- Job: one of four upright guides for the motor-lifted head of a laboratory tester. It holds a ball bushing, and its top is the hard stop that sets the head's lowest position.
- Datum: top face of the base plate, on the guide's axis.
- Head lands at 457 mm.
- Bushing: 28 mm outside, 70 mm long, standing from 383 to 453 mm; it must not creep upward.
- A 16 mm rod runs in the bushing. Its lower end carries an 18 mm washer, which travels below the bushing down to about 95 mm.
- Base plate: 12.7 mm thick, fixing from below only.
- The guide passes a 38.4 mm hole in a second plate, at 232 to 245 mm.
- Load: the head's whole weight, 260 N, may land on one guide. If the lift overruns at the top, the washer meets the bushing from below and pushes it up with as much as 640 N: the lift's 900 N less the head's weight.
- Warm, damp air; splashes of water.
- 800 a year.

The landing height fixes the length at 457 mm. I turn the sleeve from 38.1 mm aluminium tube and anodise it against damp.

The tube's own 22.2 mm bore stays as it is over most of the length: the rod's 18 mm washer passes with 2.1 mm all round. Only the top 74 mm is bored to 28 mm. The shoulder at 383 mm carries the bushing, and a circlip groove just above 453 mm keeps it down. When the washer pushes up with 640 N, the circlip presses on the groove's 63 mm² ledge with 10 N/mm², which the aluminium bears easily. The 4 mm left above the bushing gives the circlip room below the landing face.

Three M4 threads in the lower end take screws through the base. Their 30 mm circle lies near the middle of the 7.9 mm wall, with about 2 mm of metal on either side.

Between its chamfers the top face is 29 to 37.1 mm across, or 420 mm². The full 260 N gives 0.6 N/mm², so repeated landings won't dent it.

The part in CadQuery (millimetres):

```python
"""Guide sleeve."""

import cadquery as cq

TAP_DRILL = {3: 2.5, 4: 3.3, 5: 4.2, 6: 5, 8: 7, 10: 8.5, 12: 11}
PITCH = {3: 0.5, 4: 0.7, 5: 0.8, 6: 1, 8: 1, 10: 1.5, 12: 1}  # M8 and M12 are the fine threads of sensors and lead nuts

BASE_TOP = 48
SLEEVE_D, SLEEVE_BORE, SLEEVE_PCD = 38.1, 22.225, 30
LIFT = 285
HEAD_Z = 790
SLEEVE_TOP = HEAD_Z - LIFT
BUSHING_D = 28
BUSHING_L = 70
BUSHING_SUNK = 4  # room for its circlip
CLIP_GROOVES = (29.4, 14.3)


def turned(*outline):
    """Revolves an outline of (diameter, z) about z."""
    return (
        cq.Workplane("XZ")
        .polyline([(d / 2, z) for d, z in outline])
        .close()
        .revolve(360, (0, 0, 0), (0, 1, 0))
    )


def tap(size, depth):
    """A blind thread, with the tap drill running on three pitches under it."""
    places = cq.Workplane("XY").polarArray(SLEEVE_PCD / 2, 90, 360, 3)
    thread = places.circle(size / 2).extrude(depth)
    drill = places.circle(TAP_DRILL[size] / 2).extrude(depth + 3 * PITCH[size])
    return thread.union(drill)


length = SLEEVE_TOP - BASE_TOP
clip, seat = length - BUSHING_SUNK, length - BUSHING_SUNK - BUSHING_L

sleeve = turned(
    (SLEEVE_BORE, 0),
    (SLEEVE_D - 1, 0),
    (SLEEVE_D, 0.5),
    (SLEEVE_D, length - 0.5),
    (SLEEVE_D - 1, length),
    (BUSHING_D + 1, length),
    (BUSHING_D, length - 0.5),
    (BUSHING_D, seat),
    (SLEEVE_BORE, seat),
)

# DIN 472 groove
groove = cq.Workplane("XY").workplane(offset=clip).circle(CLIP_GROOVES[0] / 2).extrude(1.3)

result = sleeve.cut(groove).cut(tap(4, 10))
```
